Part of a pneumatic tank gripper on a robot: it carries the two moving fingers along two ball rails, pulled by a cylinder.

- Datums: the gripper plate's surface for heights; the plane that the fingers seat on for distances towards the tank.
- Two runners, 44 mm wide and 92 mm long, 82 mm to each side of the middle; tops at 30 mm, centres at 39 mm. Each has four M5 threads, 50 mm along by 32 mm across.
- Cylinder rod: 20 mm across, end face at 30 mm, centre 19 mm high, with an M10 thread in its end.
- Fingers: 12 ± 0.5 mm plate on edge, 40 mm to each side, attached from the side away from the tank. M6 screws at heights of 13 and 37 mm come 13 mm out of each.
- The rod pulls with 990 N; the tank resists 253 mm above the plate.
- Stroke 117 mm, without touching the plate.
- Low weight matters.
- Yearly number: 1,500.

The runners are 30 mm high, but the rod pulls at 19 mm, between them. So the part needs a deck over the runners and a lug that reaches down to the rod. Both are milled from one sawn bar of 6061-T6, which is light and needs no joint in the load path.

The deck is 100 by 208 mm and 16 mm thick, and covers both runners. Eight M5 heads sink 6 mm into it. The load makes 990 × 0.234 = 232 N m, half on each runner; over 50 mm and two screws a side that is 1.2 kN a screw.

The lug is 116 mm wide and 45 mm long and ends 1 mm above the plate. An 11 mm hole takes the M10 screw through it into the rod.

Slots 12.7 mm wide and 15 mm deep run down the back through deck and lug. They accept the thickest plate. The thinnest has 1.2 mm of play over the slot's 45 mm and can lean 1.5°, so the fingers are set square before their screws are tightened.

The model, in CadQuery:

```python
"""Jaw carriage.

x is the height, and the gripper plate's surface lies at x = 12; y points towards the tank, and the fingers seat at y = -341; z runs across, from the middle."""

import cadquery as cq

PITCH = {3: 0.5, 4: 0.7, 5: 0.8, 6: 1, 8: 1.25, 10: 1.5, 12: 1.75, 16: 2, 20: 2.5}
CLEARANCE = {3: 3.4, 4: 4.5, 5: 5.5, 6: 6.6, 8: 9, 10: 11, 12: 13.5, 16: 17.5, 20: 22}
HEAD = {3: 5.5, 4: 7, 5: 8.5, 6: 10, 8: 13, 10: 16, 12: 18, 16: 24, 20: 30}      # ISO 4762


def grid(us, vs):
    return [(u, v) for u in us for v in vs]


GRIPPER_PLATE = 12
TANK_AT = (265, -137)
TANK_RADIUS = 200
JAW_SHEET = 12
JAW_LEVELS = (-40, 40)
FINGER_SLOT = (JAW_SHEET + 0.7, 15)
JAW_ROOT = TANK_RADIUS + 4      # from the tank's middle to the face that a finger is screwed to
MOVING_ROOT = TANK_AT[1] - JAW_ROOT
FINGER_SCREWS = grid((GRIPPER_PLATE + 13, GRIPPER_PLATE + 37), JAW_LEVELS)
FINGER_TAP = 55 - 42 + 2 * PITCH[6]     # depth of the M6 thread
JAW_BLOCK = (50, 40, 190)
CYLINDER_X = GRIPPER_PLATE + 19
RAIL_LEVELS = (-82, 82)
RUNNER = (44, 30, 92)
RUNNER_Y, RUNNER_TOP = MOVING_ROOT + 39, GRIPPER_PLATE + RUNNER[1]
CARRIAGE_DECK, CARRIAGE_LUG, CARRIAGE_BACK = 16, (45, 116), MOVING_ROOT - FINGER_SLOT[1]
CARRIAGE_SCREWS = [(RUNNER_Y + y, z + dz) for z in RAIL_LEVELS for y, dz in grid((-25, 25), (-16, 16))]

CARRIAGE_HALF, CARRIAGE_FRONT, LUG_FACE = RAIL_LEVELS[1] + RUNNER[0] / 2, RUNNER_Y + RUNNER[2] / 2, GRIPPER_PLATE + 1
SLOT_LENGTH = 2 * GRIPPER_PLATE + JAW_BLOCK[0]

deck = cq.Workplane("XY", origin=(RUNNER_TOP, CARRIAGE_BACK, 0)).box(
    CARRIAGE_DECK, CARRIAGE_FRONT - CARRIAGE_BACK, 2 * CARRIAGE_HALF, centered=(False, False, True))
lug = cq.Workplane("XY", origin=(LUG_FACE, CARRIAGE_BACK, 0)).box(
    RUNNER_TOP - LUG_FACE, CARRIAGE_LUG[0], CARRIAGE_LUG[1], centered=(False, False, True))

carriage = (
    deck.union(lug)
    # finger slots
    .copyWorkplane(cq.Workplane("XZ", origin=(0, MOVING_ROOT, 0)))
    .pushPoints([(SLOT_LENGTH / 2, z) for z in JAW_LEVELS])
    .rect(SLOT_LENGTH, FINGER_SLOT[0])
    .cutBlind(FINGER_SLOT[1])
    # carriage screws
    .copyWorkplane(cq.Workplane("YZ", origin=(RUNNER_TOP + CARRIAGE_DECK, 0, 0)))
    .pushPoints(CARRIAGE_SCREWS)
    .cboreHole(CLEARANCE[5], HEAD[5] + 1, 6, CARRIAGE_DECK)
    # finger screws: thread, then tap drill
    .copyWorkplane(cq.Workplane("XZ", origin=(0, MOVING_ROOT, 0)))
    .pushPoints(FINGER_SCREWS)
    .hole(6, FINGER_TAP)
    .copyWorkplane(cq.Workplane("XZ", origin=(0, MOVING_ROOT, 0)))
    .pushPoints(FINGER_SCREWS)
    .hole(6 - PITCH[6], FINGER_TAP + 2 * PITCH[6])
    # cylinder rod screw
    .copyWorkplane(cq.Workplane("XZ", origin=(CYLINDER_X, CARRIAGE_BACK, 0)))
    .hole(CLEARANCE[10], CARRIAGE_LUG[0])
)

result = carriage
```
